- Pivot on one side of a robot's tilting wrist. A drive shaft turns inside it.
- Datum: the wrist's centre, distances outward along the tilt axis.
- Tilting housing: side face at 62 mm, a 46 mm bore that opens into the housing's hollow at 40 mm, four M5 threads on a 62 mm circle.
- Fork cheek: ball bearing 80 x 100 x 10 from 78 to 88 mm, and a lip seal for a 75 mm shaft from 67 to 77 mm.
- The bearing is pressed on from the inner end, over the seal's running surface.
- Inner shaft: 12 mm, in two ball bearings 12 x 28 x 8. One ends at 91 mm; the other starts at 36 mm, against a gear hub.
- Radial load at the cheek bearing about 1 kN, from belt pressure and tool weight.
- Swings through 245° at up to 250°/s. Grit outside, grease inside.
- 1,500 a year.

All the seats share one axis, so this is a turned piece in 42CrMo4, with its running surfaces ground. Strength is no issue: 1 kN at 21 mm from the housing face is 21 N m on a section 73 mm across. The bearings set the sizes.

A 45.96 mm spigot, from 36 to 62 mm, centres it in the housing. Four M5 screws pass through the body from the outer face, where they can be reached once the fork is assembled.

The seal land is 75 mm. It is hardened and ground against grit, and 5 mm smaller than the bearing's bore, so the bearing passes over it without scratching. The bearing sits on 80.01 mm against an 86 mm collar.

At each end a bore 8 mm deep takes a shaft bearing, 47 mm apart, which keeps the 12 mm shaft straight under its gear and pulley. Between them the bore narrows to 25 mm and gives both outer rings a shoulder.

CAD program (build123d, mm):

```python
"""Trunnion."""

import math
from collections import namedtuple
from build123d import *

SLIP = 0.04  # comes off a spigot
SNUG = 0.01  # k6: goes onto a keyed shaft or a ball bearing's journal, and comes off its seat
LEAD_IN = 0.5
RAMP_ANGLE = 30
AIR_THREAD = 9.73  # G1/8
PITCH = {3: 0.5, 4: 0.7, 5: 0.8, 6: 1, 8: 1.25, AIR_THREAD: 0.907, 10: 1.5, 12: 1.75, 16: 1.5, 20: 1.5, 25: 1.5}
TAP_DRILL = {3: 2.5, 4: 3.3, 5: 4.2, 6: 5, 8: 6.8, AIR_THREAD: 8.8, 10: 8.5, 12: 10.2, 16: 14.5, 25: 23.5}
CLEAR = {3: 3.4, 4: 4.5, 5: 5.5, 6: 6.6, 8: 9, 10: 11, 12: 13.5}
GAUGE_PIN = 4


def polar(radius, angle, centre=(0, 0)):
    return centre[0] + radius * math.cos(math.radians(angle)), centre[1] + radius * math.sin(math.radians(angle))


def ring(circle, count, first=0, centre=(0, 0)):
    return [polar(circle / 2, first + 360 * k / count, centre) for k in range(count)]


TILT_HALF = 62
TRUNNION, TRUNNION_SPIGOT, TRUNNION_END, TRUNNION_SCREWS = 80, 46, 91, ring(62, 4, 45)
CHEEK_BEARING, SHAFT_BEARING = (80, 100, 10), (12, 28, 8)  # 61816 and 6001
TILT_SEAL = (75, 100, 10)  # its land passes freely through the cheek bearing
MITRE_BACK = 36


def point(side, level, spot=(0, 0)):
    u, v = spot
    return Vector({"X": (level, u, v), "Y": (u, level, v), "Z": (u, v, level)}[side[-1]])


def sign(side):
    return -1 if side[0] == "-" else 1


def seat(side, level, spot=(0, 0), turn=0):
    """A place on a face, with z out of the face."""
    return Location(Plane(point(side, level, spot), point(side, 0, (1, 0)), point(side, sign(side)))) * Rot(0, 0, turn)


def tangents(circles, inset=0):
    """For each corner circle: where the outline meets it, its middle, and where it leaves."""
    circles = [(u, v, r - inset) for u, v, r in circles]
    normals = [math.degrees(math.atan2(b[1] - a[1], b[0] - a[0]) - math.acos((a[2] - b[2]) / math.dist(a[:2], b[:2]))) for a, b in zip(circles, circles[1:] + circles[:1])]
    arcs = []
    for k, (u, v, r) in enumerate(circles):
        turn = (normals[k] - normals[k - 1]) % 360 - 360 * (r < 0)
        arcs.append([polar(r, normals[k - 1] + turn * share, (u, v)) for share in (0, 0.5, 1)])
    return arcs


def outline(circles, inset=0, axis="Z", level=0):
    if len(circles) == 1:
        return Face(Wire.make_circle(circles[0][2] - inset, Plane(seat(axis, level, circles[0][:2]))))
    arcs = [[point(axis, level, p) for p in arc] for arc in tangents(circles, inset)]
    return Face(Wire([edge for a, b in zip(arcs, arcs[1:] + arcs[:1]) for edge in (Edge.make_three_point_arc(*a), Edge.make_line(a[2], b[0]))]))


def block(axis, circles, start, end, inset=0, draft=0, edge=0, root=0):
    """An outline drawn from start to end; it narrows by draft, and is rounded by edge at the end and by root at the start."""
    way = point(axis, math.copysign(1, end - start))
    with BuildPart() as body:
        sketch = outline(circles, inset, axis, start)
        extrude(sketch if sketch.normal_at().dot(way) > 0 else -sketch, abs(end - start), taper=draft)
        for radius, index in ((edge, -1), (root, 0)):
            if radius:
                fillet(body.faces().sort_by(Axis((0, 0, 0), way))[index].edges(), radius)
    return body.part


def turned(axis, profile, centre=(0, 0)):
    """A body of revolution from corners (diameter, level), or (diameter, level, radius)."""
    with BuildPart() as body:
        with BuildSketch(Plane.XZ) as section:
            Polygon(*[(p[0] / 2, p[1]) for p in profile], align=None)
            for d, level, radius in (p for p in profile if len(p) == 3):
                fillet(section.vertices().sort_by_distance((d / 2, level, 0))[0], radius)
        revolve(axis=Axis.Z)
    return body.part.moved(seat(axis, 0, centre))


def chamfered(profile, size=LEAD_IN):
    """A turned section, anticlockwise, with its square outer corners broken."""
    out = []
    for a, b, c in zip(profile[-1:] + profile[:-1], profile, profile[1:] + profile[:1]):
        before, after = (Vector((q[0] - p[0]) / 2, q[1] - p[1]) for p, q in ((a, b), (b, c)))
        if b[0] and before.normalized().cross(after.normalized()).Z > 0.999 and min(before.length, after.length) > 1.9 * size:
            out += [(b[0] + 2 * step.X, b[1] + step.Y) for step in (before.normalized() * -size, after.normalized() * size)]
        else:
            out.append(b)
    return out


def sleeve(bore, outside, start, end):
    return [(bore, start), (outside, start), (outside, end), (bore, end)]


Cut = namedtuple("Cut", "kind side level spots d depth ramp deepest", defaults=[0, math.inf])


def drill_depth(cut):
    return min(cut.deepest, cut.depth + {"tap": 3 * PITCH.get(cut.d, 0), "ream": 0.35 if cut.d == GAUGE_PIN else 2, "drill": 0}[cut.kind])


def drill_size(cut):
    return {"tap": TAP_DRILL.get(cut.d), "ream": cut.d - (0.2 if cut.d < 13 else 0.5), "drill": cut.d}[cut.kind]


def drill_point(d):
    return d / 2 * math.tan(math.radians(20))


def hole_profile(cut):
    if cut.kind == "spot":
        return sleeve(0, cut.d, 0, cut.depth)
    long, wide = (cut.ramp, cut.ramp * math.tan(math.radians(RAMP_ANGLE))) if cut.ramp else (LEAD_IN, LEAD_IN)
    mouth = [(cut.d, -long), (cut.d + 2 * wide, 0), (0, 0)] if cut.kind in ("bore", "ream") else [(cut.d, 0), (0, 0)]
    if cut.kind == "bore":
        return [(0, -cut.depth), (cut.d, -cut.depth), *mouth]
    d, deep = drill_size(cut), drill_depth(cut)
    step = [] if cut.kind == "drill" else [(d, -cut.depth), (cut.d, -cut.depth)]
    return [(0, -deep - drill_point(d)), (d, -deep), *step, *mouth]


def hollows(cut):
    if cut.kind == "slot":
        ends = [(*spot, cut.d / 2) for spot in cut.spots]
        floor, mouth = (cut.level - sign(cut.side) * depth for depth in (cut.depth, LEAD_IN))
        return [block(cut.side, ends, mouth, floor) + block(cut.side, ends, cut.level, mouth, inset=-LEAD_IN, draft=45)]
    hole = turned("Z", hole_profile(cut))
    return [hole.moved(seat(cut.side, cut.level, spot)) for spot in cut.spots]


def machine(cuts):
    """Cuts the holes into the part that is being built."""
    add([hollow for cut in cuts for hollow in hollows(cut)], mode=Mode.SUBTRACT)


TRUNNION_STEP = TRUNNION_END - 3 - CHEEK_BEARING[2] - LEAD_IN
TRUNNION_LAND = [(TILT_SEAL[0] - 2, TILT_HALF), (TILT_SEAL[0], TILT_HALF + 3), (TILT_SEAL[0], TRUNNION_STEP)]
TRUNNION_SECTION = chamfered([
    (SHAFT_BEARING[1] - SNUG, MITRE_BACK), (TRUNNION_SPIGOT - SLIP, MITRE_BACK), (TRUNNION_SPIGOT - SLIP, TILT_HALF), *TRUNNION_LAND, (TRUNNION + SNUG, TRUNNION_STEP), (TRUNNION + SNUG, TRUNNION_END - 3),
    (TRUNNION + 6, TRUNNION_END - 3), (TRUNNION + 6, TRUNNION_END), (SHAFT_BEARING[1] - SNUG, TRUNNION_END), (SHAFT_BEARING[1] - SNUG, TRUNNION_END - SHAFT_BEARING[2]),
    (25, TRUNNION_END - SHAFT_BEARING[2]), (25, MITRE_BACK + SHAFT_BEARING[2]), (SHAFT_BEARING[1] - SNUG, MITRE_BACK + SHAFT_BEARING[2]),
])
TRUNNION_CUTS = [Cut("drill", "+Z", TRUNNION_END, TRUNNION_SCREWS, CLEAR[5], TRUNNION_END - TILT_HALF + 1)]
section = TRUNNION_SECTION
cuts = TRUNNION_CUTS
less = ()

with BuildPart() as part:
    add(turned("Z", section))
    if cuts:
        machine(cuts)
    if less:
        add(less, mode=Mode.SUBTRACT)

result = part.part
```
